Design the rubbing piece for a clamped tilt joint on a desk microphone. One goes on each cheek of a lug, so 600,000 a year.

The lug is 8 mm thick with a round end of 19 mm. It sits in a fork whose bare, milled zinc faces are 10 mm apart, and lug and both pieces together must slide in by hand. A 7 mm axle runs through the centre. Angles are about that axle: a fixed 3 mm pin, 8 mm out, sweeps from 145° to 215° relative to the lug, and must be able to leave outward when the lug is lifted away. The lug takes the pin's stop load.

Each cheek has five blind holes at 6.3 mm radius, at 0°, ±50° and ±100°, 2.6 mm at the mouth and 2.4 mm at 2.8 mm deep. The piece must stay on the lug when the joint is apart. The clamp force reaches 1000 N, and the joint must then hold 1 N m.

Nylon rubs smoothly on bare zinc without scoring it and moulds cheaply in this number. The gap sets the thickness: (10 − 8 − 0.1)/2 = 0.95 mm, which leaves 0.1 mm for sliding in.

I use nearly the whole cheek, 18 mm outside and 7.3 mm inside. Less the pin's notch, about 165 mm² rubs, so 1000 N gives 6 MPa. With a friction coefficient of 0.15 and a mean radius near 6.3 mm, two washers hold about 1.9 N m.

Five pegs, 1.6 mm long, press into the lug's holes. They taper from 2.68 to 2.56 mm, about 0.08 mm over the holes all the way down, so they grip along their length. They also make the washer turn with the lug, so that it slips on the fork.

The notch is cut 2.8 mm in from the rim, along the pin's whole sweep. It clears the 3 mm pin by 0.3 mm toward the axle and by 0.2 mm at each end of the sweep, so the pin stops against the lug and not against this thin disc. The washer is symmetrical, and one part serves both cheeks.

The model, in OpenSCAD:

```openscad
// Friction washer.

$fn = 96;

EYE_D = 19;
EYE_BORE = 7.2;
PIN_D = 3;
PIN_R = 8;
TILT_FORWARD = 15;
TILT_BACK = 55;
// core holes in the lug's cheeks, which take the washers' pegs
PEG_R = 6.3;
PEG_D = 2.6;
PEG_ANGLES = [-100, -50, 0, 50, 100];
// lug and washers slide into the fork with 0.1 to spare
FRICTION_D = EYE_D - 1;
FRICTION_T = 0.95;

eps = 0.01;

function polar(r, angle) = [r * cos(angle), r * sin(angle)];

function degrees(radians) = radians * 180 / PI;

module stop_notch(play, depth) {
    // The stop pin's way round the pivot, about -x. Its ends stay 0.2 clear of the pin, which stops against the lug; it is open outward, so the lug lifts off
    half = (TILT_FORWARD + TILT_BACK) / 2 - degrees(0.1 / PIN_R);
    start = 180 - half;
    end = 180 + half;
    r = PIN_D / 2 + play;
    lip = half + degrees((PIN_D / 2 + play - 0.35) / PIN_R);

    translate([0, 0, -eps])
        linear_extrude(depth + 2 * eps) {
            ring_sector(PIN_R - r, PIN_R + r, start, end);
            for (a = [start, end])
                rotate(a) translate([PIN_R, 0]) circle(r);
            ring_sector(PIN_R + 0.5, EYE_D / 2 + 2, 180 - lip, 180 + lip);
        }
}

module ring_sector(inner, outer, start, end) {
    steps = 32;
    step = (end - start) / steps;
    polygon(concat(
        [for (i = [0 : steps]) polar(outer, start + i * step)],
        [for (i = [0 : steps]) polar(inner, end - i * step)]
    ));
}

// Its pegs are pressed into the lug's cheek at z = 0, and its face rubs on the fork
bore_r = EYE_BORE / 2 + 0.05;

module disc() {
    difference() {
        rotate_extrude()
            polygon([
                [bore_r, 0],
                [FRICTION_D / 2, 0],
                [FRICTION_D / 2 - 0.3, FRICTION_T],
                [bore_r, FRICTION_T],
            ]);
        stop_notch(0.3, FRICTION_T);
    }
}

module peg() {
    cylinder(h = 1.6 + eps, r1 = PEG_D / 2 - 0.02, r2 = PEG_D / 2 + 0.04);
}

module pegs() {
    translate([0, 0, -1.6])
        for (a = PEG_ANGLES)
            translate(polar(PEG_R, a)) peg();
}

union() {
    disc();
    pegs();
}
```
